A small air piston opens a glue valve by pushing its needle down; a spring shuts it, helped by air from below, and must do so alone when the air is cut off. Heights are from the cylinder's floor, with the valve shut.

- Bore: 18 mm, smooth up to 24 mm.
- Stroke: exactly 4 mm with the stop screw at 25 mm, ended by the piston itself on the floor.
- Spring: 16 mm outside, 13 mm inside, 17 mm long when shut, standing on the floor under the piston.
- Needle: 4 mm stem from below, tapered at its end to a 3.5 mm shoulder that meets the piston 4 mm up, with an M3 stud 7.5 mm long.
- A stop screw meets the piston's top at 25 mm. It can be set up to 1.5 mm higher, which lengthens the stroke by as much.
- Air at 0.5 to 0.7 MPa acts from above to open and from below to shut; the spring gives up to 63 N.
- Seal: O-ring 15.5 x 1.5 mm, greased.
- It knocks on both stops at every bead, two shifts a day. 400 a year.

The piston has to seal, guide the spring and set the stroke. All of that is round, so it is turned from 303 bar in one piece. Steel also gives the small M3 thread a good hold against the constant knocking.

The head is 8 mm high and 17.9 mm across. Its groove is 15.5 mm at the bottom and 2 mm wide, which squeezes the ring from 1.5 to 1.25 mm, or 17%. With the stop screw at its highest the groove reaches 23.5 mm, still within the smooth bore.

Below it a 12 mm hub reaches down 13 mm. It keeps the spring centred with 0.5 mm all round, and ends 4 mm above the floor, so hub length sets the stroke and the needle takes no blow. At 0.7 MPa, 178 N less 63 N of spring rests on about 66 mm², under 2 MPa. When shut, 169 N of air and at most 63 N of spring press the piston's top against the stop screw's 4 mm tip, under 19 MPa, which 303 bears easily. The M3 thread is 9 mm deep, so the needle's shoulder seats before its stud bottoms. That seat is only 0.25 mm wide, so the thread's mouth is deburred but not countersunk.

CAD program (FreeCAD, mm):

```python
"""Piston. Its hub guides the spring, and meets the cylinder's floor when the valve is open.

Z = 0 is the underside of the head, 17 mm above the cylinder's floor when the valve is shut.
"""

import FreeCAD as App
import Part
from FreeCAD import Vector

NZ = Vector(0, 0, -1)
PITCH = {3: 0.5, 4: 0.7, 5: 0.8, 6: 1, 8: 1.25}
CORE = {3: 2.5, 4: 3.3, 5: 4.2, 6: 5, 8: 6.8}
FLUID_H = 34
GLAND_H = 8
CYLINDER_H = 40
CYLINDER_Z = FLUID_H + GLAND_H
PISTON_D = 18
BORE_DEPTH = 36
PISTON_Z = 63
PISTON_H = 8
HUB_D = 12
HUB_THREAD = 9
STROKE = 4
BORE_FLOOR = CYLINDER_Z + CYLINDER_H - BORE_DEPTH
HUB_Z = BORE_FLOOR + STROKE


def drill(shape, points, way, d, depth):
    """Holes into a face that looks along way."""
    return shape.cut([Part.makeCylinder(d / 2, depth, p, way * -1) for p in points])


def tap(shape, points, way, m, depth):
    shape = drill(shape, points, way, m, depth)
    return drill(shape, points, way, CORE[m], depth + 2 * PITCH[m])


def turn(points):
    """Revolves (radius, z) points about Z."""
    half = Part.makePolygon([Vector(x, 0, z) for x, z in points + points[:1]])
    return Part.Face(half).revolve(Vector(0, 0, 0), Vector(0, 0, 1), 360)


r, hub, low = PISTON_D / 2 - 0.05, HUB_D / 2, HUB_Z - PISTON_Z
piece = turn([(0, low), (hub - 1, low), (hub, low + 1), (hub, 0), (r - 0.5, 0), (r, 0.5), (r, 3), (r - 1.2, 3), (r - 1.2, 5), (r, 5),
              (r, PISTON_H - 0.5), (r - 0.5, PISTON_H), (0, PISTON_H)])
piece = tap(piece, [Vector(0, 0, low)], NZ, 3, HUB_THREAD)

result = piece
Part.show(result)
```
